The spray tank's filler needs a fixed frame that carries the lid, its hinge and its catch. Origin: the filler's centre, on the plane of the tank's four M4 insert faces. The y axis runs down the 13° slope of the tank's top.

- Filler hole: 80 mm. Inserts at (±58, ±28). A soft gasket lies beneath.
- Lid: six-sided, 196 mm wide, from y = -52 to 76, with its lower corners cut off. Its skirt ends at z = 14.
- Lid seal: a flat foam ring, 73.5 to 91.5 mm across, underside at z = 19.5. It must be pressed in by 1 mm.
- Hinge: two 3 mm knurled pins along x, at y = -60, z = 19, through the lid's lugs, which reach x = ±76, and held outside them.
- Catch: turns on an M6 threaded insert (7 mm hole) at y = 78, and bears at z = 23.

It meets pesticide, sun and careless jerrycans. We make 300 a year.

Polypropylene resists the chemicals and moulds well. Sun makes the plain grade brittle, so it must be a black, UV-stabilised impact copolymer. Injection moulding puts lip, lugs and catch boss into one piece, so their positions relative to the seal don't depend on a fitter.

The collar is a shallow tray with the lid's six-sided outline. It is 12 mm high, so the lid's skirt stays 2 mm clear and the catch's force goes into the seal. The floor is 2.5 mm thick, with four 5 mm screw holes.

A round lip continues the filler upward to z = 20.5, 1 mm into the seal. It is 3 mm thick at its root and tapers for release. Because it stands 8.5 mm above the tray's rim, liquid spilt in the tray doesn't run back into the tank.

Two lugs stand just outside the lid's own, across a gap of some 4 mm to the tray. A single rib there, 3 mm thick and 11 mm high, would be too weak for a jerrycan that knocks the open lid: a sideways push of 30 N at the pin, 13.5 mm above the rib's middle, twists it with 405 N mm to about 15 MPa of shear, where polypropylene yields. So each lug is 6 mm thick and stands on a foot 16 mm wide and 11 mm high that runs into the tray's wall. The foot is hollow from below with 3 mm walls, but some 6 mm thick where it joins the tray, whose thin wall would bend alone. The lug's root, 8 mm below the pin, has a section modulus of 43 mm³ and reaches its yield of 25 MPa at about 135 N. The foot's sides, 13 mm apart, then bear 140 N each, one up and one down, which over the 8 mm to the tray makes 19 MPa. The lid's lugs swing over the foot with 1.2 mm to spare. The collar lugs' 2.9 mm holes are drilled in a jig and grip the 3 mm pins. A 14 mm boss, 23 mm high, takes the catch's insert.

The part in CadQuery (millimetres):

```python
"""Filler collar."""

from math import radians, tan
import cadquery as cq

UP, DOWN = (0, 0, 1), (0, 0, -1)
SIDES = (1, -1)


def pair(x, y):
    return [(x, y), (x, -y)]


def quad(x, y):
    return pair(x, y) + pair(-x, y)


PAD_WASHER = 2
LID_OUTLINE = [(98, -52), (98, 30), (58, 76)]
FILLER_D, COLLAR_HIGH, LID_TOP, LID_WALL, COLLAR_SCREWS = 80, 12, 25, 2.5, quad(58, 28)
LID_PIN = (-60, 19)
LID_LUG_X = 74
CATCH_Y = 78


def peg(at, z0, z1, d, draft=1):
    """A round boss or core pin, d across at z0, which narrows toward z1 by its draft."""
    far = d / 2 - abs(z1 - z0) * tan(radians(draft))
    return cq.Solid.makeCone(d / 2, far, abs(z1 - z0), cq.Vector(*at, z0), cq.Vector(*(UP if z1 > z0 else DOWN)))


def pad(at, z0, z1, length, width, radius, draft=1):
    """A block with round corners, of this size at z0, which narrows toward z1 by its draft."""
    sections = []
    for z in (z0, z1):
        less = abs(z - z0) * tan(radians(draft))
        section = cq.Sketch().rect(length - 2 * less, width - 2 * less).vertices().fillet(radius).reset()
        sections.append(section.moved(cq.Location(cq.Vector(*at, z))))
    return cq.Workplane("XY").placeSketch(*sections).loft(ruled=True)


def lid_body(z0, z1, wall=0):
    """The six-sided block of lid and collar: full size at z0, drafted toward z1."""
    points = LID_OUTLINE + [(-x, y) for x, y in reversed(LID_OUTLINE)]
    outline = cq.Wire.makePolygon([cq.Vector(x, y, 0) for x, y in points], close=True)
    outline = outline.fillet2D(16, outline.Vertices())
    sections = []
    for z in (z0, z1):
        inset = 0.1 + wall + abs(z - z0) * tan(radians(3))
        sections.append(outline.offset2D(-inset)[0].moved(cq.Location(cq.Vector(0, 0, z))))
    return cq.Solid.makeLoft(sections, True)


CATCH_Z = LID_TOP - PAD_WASHER
SEAL = 3
SEAL_SQUEEZE = 1
SEAL_Z = LID_TOP - LID_WALL - SEAL

part = (
    cq.Workplane(obj=lid_body(0, COLLAR_HIGH))
    .cut(lid_body(COLLAR_HIGH, LID_WALL, LID_WALL + 0.3))
    .union(peg((0, 0), 0, SEAL_Z + SEAL_SQUEEZE, FILLER_D + 6))  # the lip squeezes the seal
    .cut(peg((0, 0), 0, LID_TOP, FILLER_D, -1))
    .union(peg((0, CATCH_Y), 0, CATCH_Z, 14))
    .cut(peg((0, CATCH_Y), CATCH_Z, 0, 7, 0.5))
)
for side in SIDES:
    lug_x = side * (LID_LUG_X + 5)
    pin_hole = (
        cq.Workplane("YZ", origin=(side * (LID_LUG_X + 8), *LID_PIN))
        .circle(2.9 / 2)
        .extrude(-side * 7)
    )
    part = (
        part.union(pad((lug_x, LID_PIN[0]), 0, LID_PIN[1] + 4.5, 6, 9, 1))
        .union(pad((lug_x, LID_PIN[0] + 2.75), 0, COLLAR_HIGH - 1, 16, 15.5, 0.5))  # the foot keeps a knocked lug from twisting off
        .cut(pad((lug_x, LID_PIN[0] + 1.5), 0, COLLAR_HIGH - 4, 10, 7, 1))  # its hollow, open below
        .cut(pin_hole)
    )
part = part.cut(cq.Workplane("XY").pushPoints(COLLAR_SCREWS).circle(5 / 2).extrude(LID_WALL))

result = part
```
